The solenoid of a hydraulic valve has an oil-filled pressure tube. This part closes its rear end and leads magnetic flux from the housing into the armature. Datum: the housing's rear face, positive into the housing.

Requirements:
- Housing bore 19 mm, widened to 21.4 mm for the first 2.3 mm to take an O-ring. The part must seat on the face and cover it.
- A non-magnetic stainless tube, 18.96 over 14 mm, is welded on at 20.5.
- Armature: runs in a 14 mm bore, rear face at 2.9.
- Hand override: a 3.95 mm sealed pin from -15.6 to 2.9. Its 7.5 mm collar seats at -9.1. A bronze bush, 8.04 mm, presses 2.5 mm deep into the floor at 0.9.
- Four screw heads, 7 mm across, on a 28 mm square, stand 5.2 mm behind the face.
- Up to 25 mm of room behind.
- 315 bar inside; hosed down outside.
- 2,000 a year.

Flux and welding choose the steel. Free-cutting steel is magnetic too, but its sulphur and lead spoil a weld, so this is S355, turned from bar.

The neck continues the stainless tube at 18.96 over 14 mm. At the seam, 315 bar on the bore is 4.85 kN over 128 mm2, or 38 MPa along the tube. Round the tube the stress is higher: 31.5 MPa x (18.96² + 14²) / (18.96² - 14²), or 107 MPa at the bore. That is under a third of S355's yield. The neck's end has a 0.5 mm chamfer for the weld. Stock is left on neck and bore, and both are finished together with the tube after welding, so the armature meets no step.

Behind the floor, an 8 mm pocket, 10 mm deep, holds the override's collar and spring. A 4 mm bore leads on to the outside, with a tapered mouth so the pin's O-ring enters uncut. The body is 19 mm long, so the pin's end stays 3.4 mm inside, safe from knocks.

The 32.2 mm collar covers the O-ring's recess and clears the screw heads by 0.2 mm. Behind it the body narrows to 30 mm. The outside is blackened.

The part in FreeCAD (millimetres):

```python
"""Rear cap. Its neck is the magnetic half of the pressure tube, and leads the flux into the armature. stock: left for grinding after welding."""

import FreeCAD as App
import Part
from FreeCAD import Vector

FIT = 0.04  # spigots and seal lands
LEAD_IN = (0.5, 1.2)
TUBE_BORE = 14
LIFT, LASH = 0.4, 0.4  # the armature first takes up the lash, then opens the valve's pilot stage by the lift
TRAVEL = LIFT + LASH
HOUSING_L = 59
YOKE_DEPTH = 5.2
TUBE_D = 19
CAP_D, CAP_L, CAP_EDGE, CAP_BLEND, COLLAR_D, COLLAR_T, OVERRIDE_D = 30, 19, 1, 0.8, 32.2, 1.5, 4
POCKET_D, POCKET_DEPTH, SEAM_AT = 8, 10, 20.5
WELD_EDGE = 0.5
YOKE_AT = 25.8
ARMATURE_L = 24
REAR_GAP = 2
SHIM_T = 0.3
HOUSING_X = -HOUSING_L
POLE_X = -YOKE_DEPTH - YOKE_AT
SHIM_X = POLE_X - TRAVEL - SHIM_T
ARMATURE_X = SHIM_X - ARMATURE_L
BUSH_X = ARMATURE_X - REAR_GAP
CAP_FLOOR = BUSH_X - HOUSING_X


def rod(d, z0, z1):
    return Part.makeCylinder(d / 2, z1 - z0, Vector(0, 0, z0))


def rim(part, d, z):
    return [
        e for e in part.Edges
        if isinstance(e.Curve, Part.Circle)
        and abs(2 * e.Curve.Radius - d) < 1e-3
        and (e.Curve.Center - Vector(0, 0, z)).Length < 1e-3
    ]


stock = 0

pocket_floor = CAP_FLOOR - POCKET_DEPTH
p = rod(CAP_D, -CAP_L, -COLLAR_T)
p = p.fuse(rod(COLLAR_D, -COLLAR_T, 0))
p = p.fuse(rod(TUBE_D - FIT + stock, 0, SEAM_AT)).removeSplitter()
p = p.cut(rod(TUBE_BORE - stock, CAP_FLOOR, SEAM_AT))
p = p.cut(rod(POCKET_D, pocket_floor, CAP_FLOOR))
p = p.cut(rod(OVERRIDE_D, -CAP_L, pocket_floor))

across, along = LEAD_IN
p = p.cut(Part.makeCone(OVERRIDE_D / 2, OVERRIDE_D / 2 + across, along, Vector(0, 0, pocket_floor - along)))
p = p.makeFillet(CAP_BLEND, rim(p, CAP_D, -COLLAR_T))
p = p.makeChamfer(CAP_EDGE, rim(p, CAP_D, -CAP_L))
p = p.makeChamfer(WELD_EDGE, rim(p, TUBE_D - FIT + stock, SEAM_AT))

result = p
Part.show(result)
```
